This gear sits on the end of an electric motor's shaft and drives three planets directly. The datum is the shoulder on that shaft, with distances counted forwards. The shaft is 10 mm, ground 0.02 mm over size, and ends 12 mm out. It carries a key 3 mm wide, standing 1.2 mm proud, between 2 and 10 mm.

The planets have 20 teeth, module 0.8, 20 degrees, at 18 mm centres, toothed from 5 to 12.7 mm; a carrier face turns at 13.2 mm. When the motor is fitted, the gear must pass a fixed plate with a 24 mm hole. It transmits 0.35 Nm at peak, reverses, and reaches 2,700 rpm in grease. Plan for 5,000 a year.

Eighteen millimetres between centres and 20-tooth planets call for 25 teeth, 21.6 mm over the tips, which passes the 24 mm hole with 1.2 mm all round. A 0.5 mm chamfer on the front end helps the teeth find the planets when the motor goes on.

The teeth are 9 mm long. Behind them a 17 mm hub fills the space back to the shoulder. It is smaller than the 18 mm root circle, so the hob runs out freely. Total length is 12.3 mm, leaving 0.9 mm to the carrier.

The keyway runs right through and lies under a tooth, with about 2 mm of steel over it at the thinnest, in the hub. At peak the key carries 0.35 / 0.005 = 70 N. The steel is 16MnCr5, case-hardened for wear, and the 10 mm bore is ground afterwards for the press fit.

The part in build123d (millimetres):

```python
"""Motor pinion. z = 0 is its front end, and z runs back to the shaft's shoulder at 12.3."""

import math
from build123d import *

LEAD_IN, EDGE = 0.5, 0.3
MODULE, PRESSURE_ANGLE, BACKLASH = 0.8, 20, 0.04
SUN_TEETH = 25
SUN_D = MODULE * (SUN_TEETH + 2)
PINION_FACE = 9
PINION_LENGTH = 12.3
PINION_HUB_D = 17
PINION_BORE = 10
PINION_KEY = (3, 8)
PINION_KEYWAY = 6.4


def polar(r, angle):
    return r * math.cos(math.radians(angle)), r * math.sin(math.radians(angle))


def chamfered(points):
    """(r, z) corners; a third number chamfers that corner."""
    out = []
    for k, (r, z, *size) in enumerate(points):
        if not size:
            out.append((r, z))
            continue
        for other in (points[k - 1], points[(k + 1) % len(points)]):
            share = size[0] / math.dist((r, z), other[:2])
            out.append((r + (other[0] - r) * share, z + (other[1] - z) * share))
    return out


def half_section(points):
    """The half section of a turned piece."""
    with BuildSketch(Plane.XZ) as section:
        with BuildLine():
            Polyline(*chamfered(points), close=True)
        make_face()
    return section.sketch


def flank(teeth, root, tip, backlash, steps=2):
    """(radius, half the tooth's angle) along an involute flank."""
    pitch = MODULE * teeth / 2
    base = pitch * math.cos(math.radians(PRESSURE_ANGLE))
    involute = lambda r: math.tan(math.acos(base / r)) - math.acos(base / r)
    start = max(base, root)
    radii = [start + (tip - start) * (k / steps) ** 1.3 for k in range(steps + 1)]
    return [(r, math.degrees((math.pi * MODULE / 2 - backlash) / (2 * pitch) + involute(pitch) - involute(r))) for r in radii]


def toothed(teeth, root, tip, backlash, z):
    """A spur gear's outline, with a tooth on x."""
    side = flank(teeth, root - 0.1, tip, backlash)
    left, right = [polar(r, a) for r, a in side], [polar(r, -a) for r, a in side]
    with BuildSketch() as tooth:
        with BuildLine():
            ThreePointArc(*right)
            ThreePointArc(right[-1], (tip, 0), left[-1])
            ThreePointArc(*left)
            Polyline(left[0], polar(root - 0.5, side[0][1]), polar(root - 0.5, -side[0][1]), right[0])
        make_face()
    with BuildSketch(Plane.XY.offset(z)) as gear:
        Circle(root)
        with PolarLocations(0, teeth):
            add(tooth.sketch)
    return gear.sketch


def hobbed(teeth, z):
    return toothed(teeth, MODULE * (teeth / 2 - 1.25), MODULE * (teeth / 2 + 1.15), BACKLASH, z)


with BuildPart() as pinion:
    revolve(half_section([(PINION_BORE / 2, 0, EDGE), (SUN_D / 2, 0, LEAD_IN), (SUN_D / 2, PINION_FACE, EDGE), (PINION_HUB_D / 2, PINION_FACE), (PINION_HUB_D / 2, PINION_LENGTH, EDGE), (PINION_BORE / 2, PINION_LENGTH, EDGE)]), Axis.Z)
    extrude(hobbed(SUN_TEETH, 0), PINION_LENGTH, mode=Mode.INTERSECT)
    Box(PINION_KEYWAY, PINION_KEY[0], PINION_LENGTH, align=(Align.MIN, Align.CENTER, Align.MIN), mode=Mode.SUBTRACT)

result = pinion.part
```
